- Front cross member of a tracked underwater robot. It carries the body on the two track beams and holds the rear end of a pump. 60 a year.
- Datum: the member's centreline, x = 0 at the robot's middle.
- It passes through square openings of 40.4 mm, corner radius 4, in two hull plates (x = ±255.5 to ±259.5) and two inner beam plates (±346 to ±350). It is welded to all four.
- Each end meets an outer beam plate whose inner face is at ±390.
- The pump's U-bolt has M8 legs at x = 31 and 169, 5 mm forward of the centreline. They pass down through welded sleeves of 12 mm outside diameter and are tightened from below.
- Load: 1,100 N up at x = ±370 with full payload, double when two diagonal corners carry everything.
- Gritty fresh water; the inside may flood.

The member is a beam bent upward at both ends and twisted when one track climbs, so a closed section suits it. I use 304 box tube 40 × 40 × 2.5, which slides through the 40.4 mm openings with 0.2 mm a side for welding. It is sawn to 780 mm, so that its ends meet the outer beam plates.

Each U-bolt leg needs a hole of 12.2 mm through both walls, drilled in a jig, for its 12 mm sleeve. The sleeve takes the nut's clamp; without it the bolt would squeeze the tube's thin walls together.

The holes make the weakest section. The moment is 1,100 N × 110 mm = 121 N·m. With the holes taken out and no help counted from the sleeves, I is about 62,400 mm⁴, so the stress is 121,000 × 20 / 62,400 = 39 MPa. On two diagonal corners it is 78 MPa, well under the yield of 304.

The model, in build123d:

```python
"""Front outrigger. The tube lies along z, which is the brief's x, with z = 0 at the robot's middle; x points forward here."""

from build123d import *

TRACK_X = 370
CHEEK_IN = 20
OUTRIGGER = 40
OUTRIGGER_SECTION = (OUTRIGGER, OUTRIGGER, 2.5, 4)
PUMP = (100, -490, 310)
U_BOLT_HALF_SPAN = 69
U_BOLT_OFFSET = -5


def box_section(width, height, wall, radius):
    with BuildSketch() as sketch:
        RectangleRounded(width, height, radius)
        RectangleRounded(width - 2 * wall, height - 2 * wall, radius - wall, mode=Mode.SUBTRACT)
    return sketch.sketch


WELD_PLAY = 0.2
OUTRIGGER_LENGTH = 2 * (TRACK_X + CHEEK_IN)
CRUSH_TUBE = (12, 1.5)
U_BOLT_HOLES = [(-U_BOLT_OFFSET, PUMP[0] + k * U_BOLT_HALF_SPAN, CRUSH_TUBE[0] + WELD_PLAY, True) for k in (-1, 1)]
section = OUTRIGGER_SECTION
length = OUTRIGGER_LENGTH
holes = U_BOLT_HOLES

with BuildPart() as tube:
    extrude(box_section(*section), length / 2, both=True)
    for x, z, diameter, through in holes:
        with Locations(Plane((x, section[1] / 2, z), z_dir=(0, 1, 0))):
            Hole(diameter / 2, section[1] if through else section[2] + 1)

result = tube.part
```
